Measure from the hip axis and the right leg's mid-plane, where this inboard half of a toy robot's thigh meets the outboard half. The pelvis sends out a trunnion, 11 mm across from 23.7 to 14 mm inboard, then 7 mm across to 4 mm, where a 9 mm washer keeps the thigh on. A 9 mm post, 14 mm behind the axis, reaches to 14 mm and carries a link that runs down inside the thigh and out behind the knee. The thigh swings 15° each way and must stop there. A centring spring, 5.6 mm across and 14 mm long, lies fore and aft 12.5 mm above the axis and 24.1 mm inboard, half in the pelvis, and pushes with up to 9 N. Two wires enter 13 mm ahead of the axis. The outboard half has one screw boss 21.8 mm behind and 31.5 mm below the axis, and another 14 mm ahead and 32 mm below; each sends a 4.6 mm spigot 1 mm into this half and takes a 2.6 × 8 mm screw. The knee axis is 60 mm below; the shin's disc there, 38 mm across, starts at 14.6 mm and has a 9.35 mm bore. One leg may carry 14 N. Output is 100,000 a year.

This half does the hip's work: bearing, spring seat and stop. It is moulded in ABS, with the bearing and spring seat opening along the hip axis, as the mould does.

A stepped bore, 11.2 and 7.2 mm, runs on the trunnion with 0.2 mm of play. The hip face lies 23.5 mm inboard, 0.2 mm off the pelvis. A pocket 2.5 mm deep holds the spring's near side, and its chamfered mouth squeezes the spring in as the thigh is pushed on.

The post passes through a window whose edges lie 8.25 mm above and below the axis. At 15° the post has moved 14 × sin 15° = 3.6 mm, and its radius, which draft has widened to 4.6 mm at the hip face, meets the edge, so the stop needs no extra piece. A 6 × 12 mm slot passes the wires.

At the knee a hollow 9 mm pin reaches 7 mm into the shin's bore. Two wells take the closing screws, on the side that the other leg hides.

CAD program (CadQuery, mm):

```python
"""Right thigh inner.

x points forward and y up from the floor, with the hip axis at x = 0, y = 171. The leg's mid-plane is z = 0.
The functions draw the half at positive z; the last line mirrors it to negative z, which is inboard."""

import math
import cadquery as cq

WALL = 2
RIB = 1.2  # at its tip
DRAFT = 0.7
WINDOW = 3  # draft of a window's edge, on which cavity and core shut
TALL = 50  # above any shell
PLAY = 0.2
SCREW_HOLE = 2.9
WELL_D, COLUMN_D = 5.3, 7.8
SPIGOT_D, SPIGOT_H, SEAT_H = 4.6, 1, 3
LEG_X, HIP_Z, KNEE_Z, LINK_BACK, STRIDE = 56, 171, 111, 14, 15
TRUNNION_D, TRUNNION_STEP, TRUNNION_TIP_D, TRUNNION_END = 11, 42, 7, 52
SOCKET_D = 9
HIP_SPRING_R, HIP_SPRING_L, HIP_SPRING_D, HIP_WIRE_X = 12.5, 14, 5.6, 13
DRUM_R = 21
DRUM_IN = 23.5
BAND_R = 25.5
THIGH_ROWS = [(119, -24, 21, 20.8), (128, -26.5, 23.5, 22), (142, -27, 24, 22.4), (156, -25, 22, 20.5), (170, -19.6, 17, 12)]
THIGH_SCREWS = [(-21.8, 139.5), (14, 139)]
KNEE_R = 19
KNEE_GAP = 14.6
KNEE_PIN_D = 9
TONGUE_R = 9.3


def polar(radius, angle, about=(0, 0)):
    return about[0] + radius * math.cos(math.radians(angle)), about[1] + radius * math.sin(math.radians(angle))


def outline_at(outline, z, inset):
    """The anticlockwise outline of corners (x, y) or (x, y, radius) at the level z, moved inward by inset."""
    corners = [cq.Vector(corner[0], corner[1], z) for corner in outline]
    rounds = [corner[2] if len(corner) > 2 else 0 for corner in outline]
    bends = []
    for before, corner, after, radius in zip(corners[-1:] + corners[:-1], corners, corners[1:] + corners[:1], rounds):
        into, out = (corner - before).normalized(), (after - corner).normalized()
        corner = corner + cq.Vector(0, 0, 1).cross(into + out) * (inset / (1 + into.dot(out)))
        if radius:
            radius = max(radius - inset, 0.3)
            half = into.getAngle(out) / 2
            leg, bulge = radius * math.tan(half), radius * (1 / math.cos(half) - 1)
            bends.append((corner - into * leg, corner + (out - into).normalized() * bulge, corner + out * leg))
        else:
            bends.append((corner,))
    edges = []
    for bend, following in zip(bends, bends[1:] + bends[:1]):
        if len(bend) > 1:
            edges.append(cq.Edge.makeThreePointArc(*bend))
        edges.append(cq.Edge.makeLine(bend[-1], following[0]))
    return cq.Wire.assembleEdges(edges)


def prism(outline, start=0, end=TALL, inset=0, draft=DRAFT):
    """A drafted extrusion: the outline holds at start and narrows toward end, or widens if draft is negative."""
    shrink = abs(end - start) * math.tan(math.radians(draft))
    return cq.Solid.makeLoft([outline_at(outline, start, inset), outline_at(outline, end, inset + shrink)], True)


def rectangle(x0, y0, x1, y1, radius=0):
    return [(x0, y0, radius), (x1, y0, radius), (x1, y1, radius), (x0, y1, radius)]


def peg(d, start, end, at=(0, 0), draft=DRAFT):
    """A drafted round: d across at start, narrower toward end, or wider if draft is negative."""
    length = abs(end - start)
    way = cq.Plane(origin=(*at, start), xDir=(0, 1, 0), normal=(0, 0, end - start))
    return cq.Solid.makeCone(d / 2, d / 2 - length * math.tan(math.radians(draft)), length).moved(cq.Location(way))


def post(d, tip, at=(0, 0), root=TALL):
    return peg(d, tip, root, at, -DRAFT)


def glide(rows, y):
    """The sizes at the height y, on curves that pass through the rows and never overshoot them."""
    rates = [[(v - u) / (b[0] - a[0]) for u, v in zip(a, b)] for a, b in zip(rows, rows[1:])]
    slopes = [rates[0], *([2 * p * q / (p + q) if p * q > 0 else 0 for p, q in zip(a, b)] for a, b in zip(rates, rates[1:])), rates[-1]]
    k = min(max(sum(row[0] <= y for row in rows) - 1, 0), len(rows) - 2)
    step = rows[k + 1][0] - rows[k][0]
    t = min(max((y - rows[k][0]) / step, 0), 1)
    return [(1 + 2 * t) * (1 - t) ** 2 * a + t * (1 - t) ** 2 * step * p + t * t * (3 - 2 * t) * b + t * t * (t - 1) * step * q
            for a, b, p, q in zip(rows[k], rows[k + 1], slopes[k], slopes[k + 1])]


def body(rows, wall=0, full=0.8, slopes=(0.015, -0.015)):
    """Half a sculpted body, lofted along y through rows (y, x0, x1, depth); with wall, the room inside it.
    full: 0.55 gives elliptic sections, 1 nearly square ones. slopes: how the two ends lean."""
    first, last = rows[0][0] + wall * math.hypot(1, slopes[0]), rows[-1][0] - wall * math.hypot(1, slopes[1])
    heights = [first + (last - first) * (0.5 - 0.5 * math.cos(math.pi * k / 10) + k / 10) / 2 for k in range(11)]
    sections = []
    for y in heights:
        near = [(glide(rows, y + wall * math.sin(a)), wall * math.cos(a)) for a in (math.radians(k) for k in range(-85, 86, 5))]
        x0 = max(row[1] + reach for row, reach in near)
        x1 = min(row[2] - reach for row, reach in near)
        deep = min(row[3] - reach for row, reach in near)
        slope = slopes[0] + (slopes[1] - slopes[0]) * (y - first) / (last - first)
        middle = (x0 + x1) / 2
        arcs = [[(x, 0), (x + math.copysign(0.03 * deep, middle - x), full * deep), (middle + full * (x - middle), deep), (middle, deep)] for x in (x0, x1)]
        curves = [cq.Edge.makeBezier([cq.Vector(x, y + slope * z, z) for x, z in arc]) for arc in (arcs[0], arcs[1][::-1])]
        sections.append(cq.Wire.assembleEdges([*curves, cq.Edge.makeLine(cq.Vector(x1, y, 0), cq.Vector(x0, y, 0))]))
    skin = [face for face in cq.Solid.makeLoft(sections).Faces() if face.Center().z > 0.01]
    rim = cq.Wire.assembleEdges([edge for face in skin for edge in face.Edges() if edge.Center().z < 1e-4])
    return cq.Solid.makeSolid(cq.Shell.makeShell([*skin, cq.Face.makeFromWires(rim)])).fix()


def columns(places):
    """Inside the half that the screws enter: the columns round their wells."""
    return [post(COLUMN_D, 0, at) for at in places]


def wells(places):
    """The wells, screw holes and locating sockets in those columns."""
    return [post(WELL_D, SEAT_H, at, TALL + 1).fuse(peg(SCREW_HOLE, SEAT_H, 0, at), peg(SPIGOT_D + PLAY, SPIGOT_H, -1, at, -DRAFT)) for at in places]


HIP, KNEE = (0, HIP_Z), (0, KNEE_Z)


def window_outline():
    low = HIP_Z + HIP_SPRING_R - HIP_SPRING_D / 2 - PLAY
    return rectangle(-HIP_SPRING_L / 2, low, HIP_SPRING_L / 2, low + HIP_SPRING_D + 1.8)


def spring_window(face, floor, grow=0):
    """The pocket in which half of the hip's centring spring lies."""
    return prism(window_outline(), floor - grow, face + 1, -grow, -DRAFT)


def window_lead_in(face, size):
    return prism(window_outline(), face - size - 0.1, face + 0.1, 0.05, -45)


def thigh_form(wall):
    tongue = KNEE_GAP - 2 * PLAY
    form = (
        cq.Workplane(obj=body(THIGH_ROWS, wall, 0.68))
        .cut(post(2 * (KNEE_R + 0.4 + wall), tongue - wall, KNEE))
        .union(peg(2 * (DRUM_R - wall), 0, DRUM_IN - wall, HIP))
        .union(prism([(-TONGUE_R, KNEE_Z + 14), (-TONGUE_R, KNEE_Z - TONGUE_R, TONGUE_R - 0.2), (TONGUE_R, KNEE_Z - TONGUE_R, TONGUE_R - 0.2),
                      (TONGUE_R, KNEE_Z + 14)], 0, tongue - wall, wall))
    )
    if not wall:  # the raised band over the hip
        sector = prism([(0, HIP_Z), polar(45, 36, HIP), polar(45, 90, HIP), polar(45, 144, HIP)])
        form = form.union(cq.Workplane(obj=peg(2 * BAND_R, 0, RIB, HIP)).intersect(sector))
    return form


def thigh_half():
    swing = LINK_BACK * math.sin(math.radians(STRIDE)) + SOCKET_D / 2 + 0.13
    step, end, floor = LEG_X - TRUNNION_STEP - 0.4, LEG_X - TRUNNION_END + PLAY, DRUM_IN - 2.5
    room = thigh_form(WALL)
    for column in columns(THIGH_SCREWS):
        room = room.cut(column)
    room = (
        room.cut(post(TRUNNION_D + 3.8, step - WALL, HIP))
        .cut(post(TRUNNION_TIP_D + 3.8, end, HIP))
        .cut(spring_window(DRUM_IN, floor, 1.4))
    )
    half = (
        thigh_form(0)
        .union(post(KNEE_PIN_D, KNEE_GAP + 7, KNEE, KNEE_GAP - 1))
        .cut(room)
        .cut(post(KNEE_PIN_D - 3.6, KNEE_GAP + 5, KNEE, 5))
        .cut(prism(rectangle(-21.5, KNEE_Z + 5, -TONGUE_R - 0.4, KNEE_Z + 12), 0, 8, draft=WINDOW))  # the link leaves here
        .cut(prism(rectangle(-4, KNEE_Z - 12, 4, KNEE_Z - 5), 0, 2.8, draft=WINDOW))  # and the leads here
        .cut(prism(rectangle(-32, HIP_Z - 14, -12, HIP_Z + swing + 0.3), 0, 13.5))
        .cut(prism(rectangle(-32, HIP_Z - swing, -8.5, HIP_Z + swing), DRUM_IN, 0, draft=-WINDOW))  # its edges stop the stride
        .cut(post(TRUNNION_D + PLAY, step, HIP))
        .cut(post(TRUNNION_TIP_D + PLAY, end, HIP))
        .cut(spring_window(DRUM_IN, floor))
        .cut(window_lead_in(DRUM_IN, 0.5))
        .cut(prism(rectangle(HIP_WIRE_X - 3, HIP_Z - 6, HIP_WIRE_X + 3, HIP_Z + 6, 2.5), DRUM_IN - 3, TALL))
    )
    for well in wells(THIGH_SCREWS):
        half = half.cut(well)
    return half


result = thigh_half().mirror("XY")
```
